A rig's canopy has a wing that slides out at each end to cover more roof. This part closes a wing's outer end and joins its pieces.

Datum: midway between the wing's two tubes, y across, z up from their axes.
- Tubes: 82.55 square, at y = ±235, welded on.
- The wing's roof, a folded channel 360 wide, is welded on too. It spans z = −11.7 to 49.8.
- A cylinder moves the wing with up to 10 kN. Its rod ends square against this part at y = 150, z = −82, with an M16 thread.
- Roof mesh is hung from both lower corners on 25 mm hooks.
- Space: y = ±320, z = −125 to 60.
- Rock may strike it.
- 60 a year.

Everything that meets here ends in one plane, so a single flat plate joins it all. It is plasma-cut from 19 mm S355, drilled and welded to the tubes and roof.

The plate is 600 mm wide and rises to z = 50.8. That covers the tubes' outer faces at 276 mm, and the roof's top with 1 mm over.

The cylinder pulls below the tubes. Its bolt is 60 mm from the nearest tube corner, so 10 kN makes 0.6 kN m, about 100 MPa on a strip 100 mm wide. The middle of the plate therefore reaches down to z = −112 round the 17.5 mm bolt hole.

At each lower corner a lug 60 mm wide carries a 29 mm hole for the mesh hook, with 15.5 mm of metal beside and below it. The lugs' corners are rounded to 20 mm.

The part in FreeCAD (millimetres):

```python
"""Wing end."""

import FreeCAD as App
import Part
from FreeCAD import Vector

T19 = 19.05
CLEAR = {4: 4.5, 6: 6.6, 8: 9, 10: 11, 12: 13.5, 16: 17.5, 20: 22}  # ISO 273 clearance holes
SIDES = {1: "left", -1: "right"}  # only the signs are used here, for +y and -y
CANOPY_TUBE = 101.6
WING_RAM_Y, WING_RAM_Z = 150, -82


def rect(u0, u1, v0, v1, radius):
    """A plate with its lower corners rounded."""
    box = Part.makeBox(T19, abs(u1 - u0), v1 - v0, Vector(0, min(u0, u1), v0))
    corners = [e for e in box.Edges
               if abs(e.CenterOfMass.x - T19 / 2) < 0.01 and abs(e.CenterOfMass.z - v0) < 0.01]
    return box.makeFillet(radius, corners)


def outline(*points):
    corners = [Vector(0, u, v) for u, v in points]
    return Part.Face(Part.makePolygon(corners + corners[:1])).extrude(Vector(T19, 0, 0))


def mirrored(*half):
    """The points of an outline that is symmetric about its upright axis."""
    return (*half, *((-u, v) for u, v in half[::-1]))


def holes(d, points):
    return [Part.makeCylinder(d / 2, T19 + 2, Vector(-1, u, v), Vector(1, 0, 0)) for u, v in points]


def both(points):
    return [(s * u, v) for s in SIDES for u, v in points]


part = outline(*mirrored((WING_RAM_Y + 25, WING_RAM_Z - 30), (225, -55), (300, -55), (300, CANOPY_TUBE / 2)))
part = part.multiFuse([rect(s * 240, s * 300, -110, 0, 20) for s in SIDES]).removeSplitter()
part = part.cut(holes(29, both([(270, -80)])))  # the roof mesh is hooked on here
part = part.cut(holes(CLEAR[16], [(WING_RAM_Y, WING_RAM_Z)]))

result = part
Part.show(result)
```
